A small caster swivels on a ring of balls, and this part keeps its layers together for life. All heights are from the mounting plate's top, positive upward.

- Plate: 0.8 mm steel, dished at the centre, so its faces there lie at −1.2 and −2.0. Centre hole 4.1 mm.
- Fork: its 1 mm crown lies between −2.9 and −3.9, with a 5.4 mm hole. It must turn freely.
- Retaining washer: 0.8 mm thick, 12 mm across, with a 5.3 mm hole. It sits under the fork with 0.3 mm of play.
- The roller carries 3 N at 15 mm from the swivel axis, but the balls run at only 8.5 mm. The fork therefore tries to tip.
- Indoor use, 50,000 a year.

The tipping fork puts this part in tension, by at most 3 × (15 − 8.5) / 8.5 = 2.3 N. Strength is no issue; keeping the 0.3 mm of play is. A plain rivet would close the stack as it was set and lock the swivel.

So the rivet has a shoulder. Its 5.2 mm shank is 3.0 mm long, from the washer's underside at −5.0 to the plate's underside at −2.0. The shoulder stops there, and only the 4 mm tenon above it is upset over the plate. The fork's play then depends on the shank's length, not on the riveter's force.

The lower head is 8.5 mm across and 1.2 mm thick, well over the washer's 5.3 mm hole. The set head is a low dome, 6.4 mm across and 1.1 mm high, so it stays within the plate's dish.

Soft C10C wire suits both cold heading and the final upset. Zinc plating is enough indoors.

CAD program (CadQuery, mm):

```python
"""Swivel rivet."""

import cadquery as cq

LEAD_IN = 0.3
PLATE_T = 0.8
PLATE_DISH = 1.2
BALL_D = 3
FORK_GROOVE = 0.9
FORK_T = 1
RIVET_HEAD_D = 8.5
RIVET_HEAD_H = 1.2
RIVET_D = 5.2
TENON_D = 4
SWIVEL_PLAY = 0.3
DOME_D = 6.4
DOME_H = 1.1
FORK_TOP = -PLATE_T - BALL_D + FORK_GROOVE
RETAINER_Z = FORK_TOP - FORK_T - SWIVEL_PLAY - PLATE_T


def dome(diameter, z, way):
    """The (r, z) corners of a rivet's low head, from the face that bears to the axis."""
    return [(diameter / 2, z), (diameter / 2, z + way * DOME_H * 0.4), (diameter / 3, z + way * DOME_H), (0, z + way * DOME_H)]


SHOULDER_Z = -PLATE_DISH - PLATE_T
RIVET_SHANK = [(0, RETAINER_Z - RIVET_HEAD_H), (RIVET_HEAD_D / 2 - LEAD_IN, RETAINER_Z - RIVET_HEAD_H), (RIVET_HEAD_D / 2, RETAINER_Z - RIVET_HEAD_H + LEAD_IN),
               (RIVET_HEAD_D / 2, RETAINER_Z), (RIVET_D / 2, RETAINER_Z), (RIVET_D / 2, SHOULDER_Z), (TENON_D / 2, SHOULDER_Z), (TENON_D / 2, -PLATE_DISH)]

rivet = (
    cq.Workplane("XZ")
    .polyline(RIVET_SHANK + dome(DOME_D, -PLATE_DISH, 1))
    .close()
    .revolve(360, (0, 0, 0), (0, 1, 0))
)

result = rivet
```
